Design the robot's face and crown cover. Origin: level with the neck top, on the robot's centreline, 5 mm ahead of the neck's axis; x forward, z up.

- **Rear head cover:** 142 mm wide, 192 high, from z −67 to 125; the crown, at z 143, belongs to the face cover. The joint runs up x 14 from z −21 to 63, then back by x −39, z 98 to x −65, z 125; below, back to x 6, z −37, then forward to x 73, z −60. Two 2.2 mm tapping screws come from behind at y ±64, z 15.
- **Cameras,** 90 × 25 × 25 mm. Front centres: x 57, z 57, looking level; x 62, z 19, looking 30° down. Lenses at y −32, −17, 8 and 32; the one at 8 projects light, which must not reach the others. They see 29° up and down.
- **Foam gaskets:** 84 × 18 × 2 mm.
- **Panes,** flat, 2 mm: front faces at x 66.5 (z 38 to 77) and x 73 (z −54 to 30), both 84 mm wide; the lower one narrows below z −8, to 32 mm at its foot.
- **Side panels:** 1.2 mm, bonded flush, from x 25 to 70 and z −36 to 77.

Indoor use; 50 a year.

One piece has to combine a domed outside, flat pane seats and two light-tight camera hoods. At 50 a year I print it in PA12 powder and paint it dark, with a 2.6 mm wall.

The face is planed to two flats with a step between them. Each pane lies in a pocket 2.1 mm deep, which leaves 0.1 mm for adhesive, with 0.3 mm of play round its edge.

Behind the panes, each camera has a hood with 3 mm walls, or 2.6 mm where they flare. Two 3 mm webs divide it into three openings, so the projector has one to itself. They start 12 mm high and flare by 29°, to clear the view up and down. The hood ends 1.4 mm from the camera, which squeezes the 2 mm gasket and closes that gap to stray light.

Recesses 1.3 mm deep take the side panels. Two bosses at the rear joint take the screws, which stay out of sight from the front.

CAD program (build123d, mm):

```python
"""Visor. z = 0 lies 640 below the neck top; x and y are the brief's."""

import math
from bisect import bisect
from dataclasses import dataclass
from functools import cache
from itertools import accumulate
from build123d import *

HEAD_TOP = 783
PRINT_PLAY = 0.3
CLEAR = {2: 2.4, 2.5: 2.9, 3: 3.4, 4: 4.5, 5: 5.5, 6: 6.6, 8: 9, 10: 11}  # ISO 273, medium
UP = (0, 0, 1)
FORWARD = (1, 0, 0)
BACK = (-1, 0, 0)
OUTWARD = (0, 1, 0)
NECK_PLATE_Z = 492
NECK_PLATE_T = 10
NECK_FOOT = NECK_PLATE_Z + NECK_PLATE_T
NECK_X = -5
NECK_TOP = 640
NECK_D = 38
NECK_BORE = 20
SHELF_T = 5
CAMERA = (25, 90, 25)
CAMERA_X = 32
EYE_Z = 697
BRACKET_T = 2
WALL = 2.6
INSET = 1.2
GLUE = 0.1


@dataclass(frozen=True)
class Skin:
    """Rows: z, back, front, half width, fullness (2 an ellipse, 4 boxy; front and back if they differ), x of the widest line."""
    rows: tuple
    top: tuple = None  # closes that end over a depth: a "dome", or a barrel about "x" or "y"
    bottom: tuple = None
    facet: float = 0  # how much of the front is planed to a flat panel
    split: float = 0  # x of the seam between its front and rear shell


HEAD = Skin(((560, -40, 80, 38, 2, 6), (596, -56, 86, 53, (2.1, 2), 4), (626, -76, 89, 65, 2.3, 0), (664, -87, 88, 70, 2.3, -2),
             (690, -89, 85, 71, 2.3, -2), (722, -88, 86, 70, 2.3, -2), (HEAD_TOP, -86, 85, 68, 2.3, -2)), top=(54, "dome"), split=14)
NECK = Skin(((NECK_FOOT, -60, 54, 47, 2.3, -5), (535, -55, 47, 43, 2.3, -5), (575, -50, 43, 39, 2.3, -5), (NECK_TOP - 4, -47, 40, 37, 2.3, -5)))
JAW = ((100, 564), (-100, 630))
VISOR_LINE = ((110, 568), (6, 603), (HEAD.split, 619, 6), (HEAD.split, 703, 6), (-39, 738), (-100, 800), (110, 800))
EYE_X, FACE_X, FACE_STEP = 66.5, 73, 672  # the face is planed to two flats, under the brow and below a step
FACE_FLATS = ((110, 540), (FACE_X, 540), (FACE_X, FACE_STEP), (EYE_X, FACE_STEP + 4), (EYE_X, 719), (110, 729))
CHEEK = ((64, 717), (25, 714, 6), (31, 646, 12), (70, 604), (70, FACE_STEP - 1), (64, FACE_STEP + 3))
CUT, KEEP = Mode.SUBTRACT, Mode.INTERSECT
HANGING = (Align.CENTER, Align.CENTER, Align.MAX)
FAR = 250


def side(y):
    """A plane for outlines in (x, z); extrusions from it run toward -y."""
    return Plane.XZ.offset(-y)


def front(x):
    """A plane for outlines in (y, z); extrusions from it run toward +x."""
    return Plane.YZ.offset(x)


def level(z):
    return Plane.XY.offset(z)


def ring(circle, angles):
    return [(circle / 2 * math.cos(math.radians(a)), circle / 2 * math.sin(math.radians(a))) for a in angles]


def figure(corners, grow=0):
    """A face through corners (u, v) or (u, v, radius), grown outward by grow."""
    points = [c[:2] for c in corners]
    if sum(a[0] * b[1] - a[1] * b[0] for a, b in zip(points, points[1:] + points[:1])) < 0:
        points.reverse()
    face = Face(Wire.make_polygon(points))
    for u, v, radius in (c for c in corners if len(c) == 3):
        face = face.fillet_2d(radius, [face.vertices().sort_by_distance((u, v, 0))[0]])
    return Face(face.outer_wire().offset_2d(grow, Kind.INTERSECTION)) if grow else face


def prism(plane, corners, amount, grow=0):
    return Solid.extrude(plane * figure(corners, grow), plane.z_dir * amount)


def across(corners, grow=0):
    """An outline in (x, z), run right through the robot from side to side."""
    return prism(side(FAR), corners, 2 * FAR, grow)


def block(x, y, z):
    return Solid.make_box(x[1] - x[0], y[1] - y[0], z[1] - z[0], Plane((x[0], y[0], z[0])))


def rod(start, way, d, length):
    return Solid.make_cylinder(d / 2, length, Plane(start, z_dir=way))


def drill(plane, spots, d, depth):
    """Holes into the work, from a plane whose z points out of it."""
    with Locations(plane), Locations(*spots):
        Cylinder(d / 2, depth, align=HANGING, mode=CUT)


def facing(way, origin):
    """A plane at origin whose z is way; spots on it are (y, z) when it faces forward or back, and (x, z) when it faces sideways, up to their sign."""
    return Plane(origin, Vector(UP).cross(Vector(way)), way)


def outline(z, back, front, half, n_front, n_back, mid, facet):
    """One level of a skin: two splines that meet at its widest line."""
    edges, count = [], 16 if facet else 12
    for depth, power, planed in ((front - mid, n_front, facet), (back - mid, n_back, 0)):
        fine = []
        for k in range(401):
            t = k * math.pi / 400
            rise = math.sin(t) ** (2 / power) * (1 + planed) if 0 < k < 400 else 0
            rise /= (1 + rise ** 40) ** (1 / 40) if planed else 1
            fine.append(Vector(mid + depth * rise, half * math.copysign(abs(math.cos(t)) ** (2 / power), math.cos(t)), z))
        run = [0, *accumulate((b - a).length for a, b in zip(fine, fine[1:]))]
        spots = [(bisect(run, s := run[-1] * k / count) - 1, s) for k in range(1, count)]
        points = [fine[0], *(fine[i] + (fine[i + 1] - fine[i]) * ((s - run[i]) / (run[i + 1] - run[i])) for i, s in spots), fine[-1]]
        ways = [Vector(math.copysign(run[-1] / count, way * depth), 0, 0) for way in (1, -1)]
        edges.append(Edge.make_spline(points, ways, parameters=list(range(count + 1)), scale=False))
    return Wire(edges)


def closing(row, depth, how):
    """Rows that close an end over a depth, from the tip inward."""
    z, back, front, half, n_front, n_back, mid = row
    for f in (0.15, 0.3, 0.45, 0.6, 0.75, 0.87, 0.95, 1):
        slow = 1 - (1 - f) ** 1.5 * 0.55
        along, across = {"dome": (f, f), "x": (slow, f), "y": (f, slow)}[how]
        yield z + depth * (1 - math.sqrt(1 - f * f)), mid + (back - mid) * along, mid + (front - mid) * along, half * across, n_front, n_back, mid


def levels(skin, inset):
    """The skin's rows at even steps, moved inward by inset, on curves that never overshoot the given rows."""
    rows = [(*r[:4], *(r[4] if isinstance(r[4], tuple) else (r[4], r[4])), r[5]) for r in skin.rows]
    near = [(rows[max(k - 1, 0)], rows[min(k + 1, len(rows) - 1)]) for k in range(len(rows))]
    rows = [(r[0], *(r[i] + way * inset * math.hypot(1, (b[i] - a[i]) / (b[0] - a[0])) for i, way in ((1, 1), (2, -1), (3, -1))), *r[4:]) for r, (a, b) in zip(rows, near)]
    for way, end in ((1, skin.bottom), (-1, skin.top)):
        first, *rest = rows[::way]
        first = (first[0] + way * (inset if end else -abs(inset) / 4), *first[1:])
        rows = ([*closing(first, way * (end[0] - inset), end[1])] + rest if end else [first] + rest)[::way]
    steps = [math.hypot(b[0] - a[0], max(abs(v - u) for u, v in zip(a[1:4], b[1:4]))) for a, b in zip(rows, rows[1:])]
    rates = [[(v - u) / h for u, v in zip(a, b)] for a, b, h in zip(rows, rows[1:], steps)]
    slopes = [rates[0], *([2 * p * q / (p + q) if p * q > 0 else 0 for p, q in zip(a, b)] for a, b in zip(rates, rates[1:])), rates[-1]]
    count = 2 * len(rows)
    for i in range(count):
        s, k = i * sum(steps) / (count - 1), 0
        while k < len(steps) - 1 and s > steps[k]:
            s, k = s - steps[k], k + 1
        t, h = s / steps[k], steps[k]
        yield [(1 + 2 * t) * (1 - t) ** 2 * a + t * (1 - t) ** 2 * h * p + t * t * (3 - 2 * t) * b + t * t * (t - 1) * h * q
               for a, b, p, q in zip(rows[k], rows[k + 1], slopes[k], slopes[k + 1])]


@cache
def form(skin, inset=0):
    """The solid inside a skin; with inset, the room inside its wall, which runs past an open end."""
    return Solid.make_loft([outline(*row, skin.facet) for row in levels(skin, inset)])


def flank(skin, x, z):
    """Half the width of a skin at x and z."""
    rows = list(levels(skin, 0))
    k = min(max(bisect([r[0] for r in rows], z), 1), len(rows) - 1)
    t = (z - rows[k - 1][0]) / (rows[k][0] - rows[k - 1][0])
    _, back, nose, half, n_front, n_back, mid = (a + (b - a) * t for a, b in zip(rows[k - 1], rows[k]))
    depth, power = (nose - mid, n_front) if x > mid else (back - mid, n_back)
    return half * (1 - ((x - mid) / depth) ** power) ** (1 / power)


SEAM_BOSS, SEAM_IN, SEAM_GRIP, FRAME_BOSS, FRAME_GRIP = 7.6, 5, 2.5, 10, 3
TAPPING_PILOT, TAPPING_CLEAR, TAPPING_WELL, TAPPING_DEPTH, BUTTON_WELL = 1.7, 2.6, 4.8, 9, 6.4


def seam_spots(skin, heights, ways=(1, -1)):
    return [(skin.split, way * round(flank(skin, skin.split, z) - SEAM_IN, 1), z) for z in heights for way in ways]


def bosses(seam=(), frame=()):
    return [*(rod((x + TAPPING_DEPTH + 2, y, z), BACK, SEAM_BOSS, FAR) for x, y, z in seam), *(rod(spot, BACK, FRAME_BOSS, FAR) for spot in frame)]


def screw_ways(seam=(), frame=()):
    ways = [rod((x + TAPPING_DEPTH, y, z), BACK, TAPPING_PILOT, TAPPING_DEPTH).fuse(rod((x, y, z), BACK, TAPPING_CLEAR, SEAM_GRIP), rod((x - SEAM_GRIP, y, z), BACK, TAPPING_WELL, FAR))
            for x, y, z in seam]
    return ways + [rod((x + 1, y, z), BACK, CLEAR[3], FRAME_GRIP + 1).fuse(rod((x - FRAME_GRIP, y, z), BACK, BUTTON_WELL, FAR)) for x, y, z in frame]


def hollow(skin, *kept, wall=WALL):
    """The room inside a shell, less the bosses and ribs that stay."""
    return form(skin, wall).cut(*kept) if kept else form(skin, wall)


def recess(skin, patch):
    return patch.cut(form(skin, INSET + GLUE))


HEAD_SCREWS = [(NECK_X + u, v) for u, v in ring(NECK_D - 8, (60, 180, 300))]
VISOR_SEAM = seam_spots(HEAD, [655])
BRACKET_FOOT = NECK_TOP + SHELF_T
TILT = 30
TILT_BEND = 660
TILT_CAMERA = 13
TILT_SEAT = Plane((CAMERA_X + BRACKET_T, 0, TILT_BEND), OUTWARD, FORWARD).location * Rot(TILT, 0, 0) * Pos(0, TILT_CAMERA, 0)
CAMERA_FACES = [seat * Pos(0, 0, CAMERA[0]) for seat in (facing(FORWARD, (CAMERA_X, 0, EYE_Z)).location, TILT_SEAT)]
SIGHTS = ((-39, -5.5), (-2.5, 18.5), (21.5, 39))
SIGHT_H = 12
SIGHT_FLARE = 29
GASKET, GASKET_GAP, LENS_HOOD_T, PANE_T, PANE_SEAT = (84, 18, 2), 1.4, 3, 2, 2
PANES = {"Visor window": (EYE_X, ((-42, 678, 3), (42, 678, 3), (42, 717, 3), (-42, 717, 3))),
         "Face plate": (FACE_X, ((-42, 670, 3), (42, 670, 3), (41, 632, 30), (16, 586, 8), (-16, 586, 8), (-41, 632, 30)))}  # x of the face; (y, z)


def sight(face, left, right, wall=0):
    """What a camera sees between two places along its face; with wall."""
    near, reach = SIGHT_H / 2 + wall, 50
    far = near + reach * math.tan(math.radians(SIGHT_FLARE))
    return face * prism(front(left), ((-near, GASKET_GAP), (near, GASKET_GAP), (far, GASKET_GAP + reach), (-far, GASKET_GAP + reach)), right - left)


@cache
def head_shell():
    shelf = block((-FAR, HEAD.split), (-FAR, FAR), (NECK_TOP, BRACKET_FOOT))
    chin = [*JAW, (-100, 500), (100, 500)]
    with BuildPart() as shell:
        add(form(HEAD))
        add(hollow(HEAD, across(chin, WALL), across(FACE_FLATS, PANE_T + PANE_SEAT), shelf, *bosses(VISOR_SEAM), *(sight(face, -GASKET[0] / 2, GASKET[0] / 2, LENS_HOOD_T) for face in CAMERA_FACES)), mode=CUT)
        add([across(chin), across(FACE_FLATS), form(NECK, -1)], mode=CUT)
        drill(level(BRACKET_FOOT), [(NECK_X, 0)], NECK_BORE, SHELF_T)
        drill(level(BRACKET_FOOT), HEAD_SCREWS, CLEAR[3], SHELF_T)
        add(screw_ways(VISOR_SEAM), mode=CUT)
    return shell.part


def cheek_patch(way, grow=0):
    return prism(side(0), CHEEK, -way * FAR, grow)


depth, width, height = CAMERA
with BuildPart() as visor:
    add(head_shell())
    add(across(VISOR_LINE), mode=KEEP)
    add([recess(HEAD, cheek_patch(way)) for way in (1, -1)], mode=CUT)
    for x, corners in PANES.values():
        extrude(front(x) * figure(corners, PRINT_PLAY), amount=-PANE_T - GLUE, dir=FORWARD, mode=CUT)
    for face in CAMERA_FACES:
        add([sight(face, *span) for span in SIGHTS], mode=CUT)
        with BuildSketch(Plane(face).offset(GASKET_GAP)):
            SlotOverall(width + 2, height + 2)
        extrude(amount=-depth, mode=CUT)

result = visor.part
```
